We need a spacer under an upright thruster, six a year. It stands on a 3 mm stainless keel plate and carries the thruster's aluminium tail cap, whose face must stay off the steel in sea water.

Heights count from the keel's top. The cap's flat end, 52 mm across, is at 29 mm. In it are three M4 threads, 9.5 mm deep, at 19 mm radius and 60, 180 and 300 degrees. M4 x 40 screws come up through the keel. In the middle of the cap a cable fitting with a 16 mm hexagon hangs 22 mm down; its 6 mm lead leaves through a grommet in the keel, 19.3 mm across, which stands 3 mm proud. At 0 degrees and 18.5 mm radius the cap also has a plug with a head 10 mm across and 3 mm high.

Load: 1.9 kg of thruster, and 60 N of thrust up or down. A collar steadies the thruster higher up.

The part is a thick ring in compression that also keeps the cap's face off the steel, so I turn it from acetal rod: 52 mm outside, to match the cap's end, and 29 mm long.

The 22 mm bore clears the fitting's hexagon, which is 18.5 mm over its corners, and the grommet below it. The lead goes straight down inside and is protected as far as the keel.

Three 4.5 mm holes at 19 mm radius take the screws, with at least 4.7 mm of plastic round them. Each screw passes 3 mm of keel and 29 mm of ring, so 8 mm of its 40 mm grip the cap's thread. An 11 mm recess makes room for the plug's head; 2 mm of wall remain on either side of it, which is enough as the screws clamp elsewhere. The plug can then be reached only with the thruster off its foot. The screws themselves still join cap and keel, so their threads need inspecting. Thrust of 60 N is 20 N a screw.

The part in FreeCAD (millimetres):

```python
"""Foot, drawn upside down: z points down, from the cap's end at z = 20 to the keel's top at z = 49."""

import math

import FreeCAD as App
import Part
from FreeCAD import Vector

CLEAR = {2.5: 2.9, 3: 3.4, 4: 4.5, 5: 5.5, 6: 6.6, 8: 9}  # ISO 273 clearance holes
LEAD_IN = 0.5
TEST_HEAD = (10, 3, 4)
STERN_D, LIFT_D, THRUSTER_L = 60, 70, 182
LIFT_Z = 165
TAIL_L = 20
TAIL_TEST_R = {STERN_D: 15, LIFT_D: 18.5}
YOKE_H = 66
FOOT_D, FOOT_BORE, FOOT_SCREW_R = 52, 22, 19
FOOT_L = LIFT_Z - THRUSTER_L - TAIL_L + YOKE_H


def circle_of(radius, z, count, start=0):
    """Places on a bolt circle."""
    angles = [math.radians(start + 360 * k / count) for k in range(count)]
    return [Vector(radius * math.cos(a), radius * math.sin(a), z) for a in angles]


FOOT_HOLES = circle_of(FOOT_SCREW_R, TAIL_L, 3, 180)
TAIL_TEST_HOLES = {d: circle_of(radius, TAIL_L, 1) for d, radius in TAIL_TEST_R.items()}


def half_section(*points):
    """Radius and height of a turned piece's corners."""
    corners = [Vector(r, 0, z) for r, z in points]
    return Part.Face(Part.makePolygon(corners + corners[:1]))


def ring_section(bore, d, z0, z1, lead=LEAD_IN):
    r, rim = bore / 2, d / 2
    return half_section((r + lead, z0), (rim - lead, z0), (rim, z0 + lead), (rim, z1 - lead), (rim - lead, z1), (r + lead, z1), (r, z1 - lead), (r, z0 + lead))


foot = ring_section(FOOT_BORE, FOOT_D, TAIL_L, TAIL_L + FOOT_L).revolve(Vector(0, 0, 0), Vector(0, 0, 1), 360)
for place in FOOT_HOLES:
    foot = foot.cut(Part.makeCylinder(CLEAR[4] / 2, FOOT_L + 2, place - Vector(0, 0, 1)))
for place in TAIL_TEST_HOLES[LIFT_D]:
    foot = foot.cut(Part.makeCylinder(TEST_HEAD[0] / 2 + LEAD_IN, TEST_HEAD[1] + 1, place))  # room for the test plug

result = foot
Part.show(result)
```
